Please design the post that carries the lamp head of a wafer pre-aligner. The head hangs over the edge of a turning wafer.

Distances are from the wafer's axis, heights from the top plate's upper face.

- Wafer: it reaches out to 160 mm, and nothing of the post may come into its way.
- Top plate: an 8 mm bore at 186 mm. At 184.5 mm and 11 mm to either side are 4.5 mm holes, with M4 threads in the upright below.
- Lamp housing: it rests at a height of 43 mm, and its step bears on a face at 176.5 mm. It has 3.4 mm holes at 180 and 192 mm, and a 4 mm wire hole at 186 mm.
- Head cover: from 29.5 mm up, its inner end wall stands at 195.5 mm.

The head weighs about 0.36 kg, centred some 48 mm nearer the axis than the bore. Two sleeved AWG24 wires must run down out of sight. It stands in a clean room and is wiped with diluted isopropanol. We need 400 a year.

The head's weight hardly loads the post: 0.36 x 9.81 x 48 = 170 N mm, on about 640 mm³ of section with the holes taken out, is 0.27 MPa. Screws and wires set the size instead.

Two M3 threads and a 4 mm wire bore stand in one row, which takes a section 18.7 mm long. Its near face lies at 176.5 mm, 16.5 mm clear of the wafer. Its far face lies at 195.2 mm, which leaves the head cover 0.3 mm of play to slide down. A section of 19 mm, even about the bore, would reach 195.5 mm, right on the cover's end wall. The post is 12 mm wide, so a 9 mm washer on each foot screw clears it by 0.5 mm.

Post and foot share one outline, 18.7 mm thick, so one contour in the mill roughs both. It leaves the cutter's radius in the corner beside each washer, where there is only 0.5 mm of room, so a square-ended cutter finishes that corner from above. The spigot is milled from below. I use 6061 aluminium, anodised, which stands the wiping.

A spigot of 7.95 mm places the post in the 8 mm bore. The foot is 50 mm wide but bears only on its middle 33 mm, which holds both screws; the wings stay 0.7 mm off the plate. Each wing slopes and has a shallow conical spot.

CAD program (build123d, mm):

```python
"""Head post. It stands on the middle of its foot; the wings are clear of the top plate.

x = 0 is the middle of the plate's 8 mm bore, 186 mm from the wafer's axis, and +x points away from that axis.
z = 0 is the top plate's upper face. HEAD_X, POST_X and FOOT_SCREW_X count from a point 71 mm out from the axis.
"""

from build123d import *

DOWN = (Align.CENTER, Align.CENTER, Align.MAX)
PITCH = {2.5: 0.45, 3: 0.5, 4: 0.7, 5: 0.8}
CLEAR = {2.5: 2.9, 3: 3.4, 4: 4.5}
TAP_DEPTH, DEEP_TAP = {2.5: 6.5, 3: 8, 4: 10, 5: 6}, {3: 10, 4: 14}  # blind threads
LEAD_IN = 0.5
PILOT_PLAY = 0.05  # comes off the spigot's diameter
HEAD_X = 67.5
HEAD_L = 119
HEAD_WALL = 2.5
POST_L, POST_W = 19, 12
POST_PLAY = 0.3  # comes off the far face, so that the head cover slides down past it
POST_H = 43
POST_X = HEAD_X + HEAD_L / 2 - HEAD_WALL - POST_L / 2
FOOT_W, FOOT_FLAT, FOOT_H, FOOT_TOE, WING_GAP = 50, 33, 6.5, 4, 0.7
FOOT_SCREW_X, FOOT_SCREW_Y = 113.5, 11
DIMPLE_Y, DIMPLE_TIP_Z = 20, 4.5  # a spot of 90 degrees in each wing
POST_PILOT, POST_PILOT_L, WIRE_BORE = 8, 3, 4
LAMP_SCREW_PITCH = 12


def bore(d, depth):
    Cylinder(d / 2, depth, align=DOWN, mode=Mode.SUBTRACT)


def tap(d, depth=None):
    """A blind thread, drilled three pitches deeper."""
    depth = depth or TAP_DEPTH[d]
    bore(d, depth)
    bore(d - PITCH[d], depth + 3 * PITCH[d])


half = [(FOOT_FLAT / 2, 0), (FOOT_FLAT / 2, WING_GAP), (FOOT_W / 2, WING_GAP), (FOOT_W / 2, FOOT_TOE), (FOOT_FLAT / 2, FOOT_H),
        (POST_W / 2, FOOT_H), (POST_W / 2, POST_H)]
with BuildPart() as post:
    with BuildSketch(Plane.YZ.offset(-POST_L / 2)):  # the near face, on which the lamp housing's step bears
        Polygon(*half, *[(-y, z) for y, z in reversed(half)], align=None)
    extrude(amount=POST_L - POST_PLAY)
    Cylinder((POST_PILOT - PILOT_PLAY) / 2, POST_PILOT_L, align=DOWN)
    chamfer(post.edges().group_by(Axis.Z)[0], LEAD_IN)
    with Locations((FOOT_SCREW_X - POST_X, 0, FOOT_H)):
        with GridLocations(0, 2 * FOOT_SCREW_Y, 1, 2):
            bore(CLEAR[4], FOOT_H)
        with GridLocations(0, 2 * DIMPLE_Y, 1, 2):
            Cone(0, FOOT_H - DIMPLE_TIP_Z, FOOT_H - DIMPLE_TIP_Z, align=DOWN, mode=Mode.SUBTRACT)
    with Locations((0, 0, POST_H)):
        bore(WIRE_BORE, POST_H + POST_PILOT_L)
        with GridLocations(LAMP_SCREW_PITCH, 0, 2, 1):
            tap(3, DEEP_TAP[3])

result = post.part
```
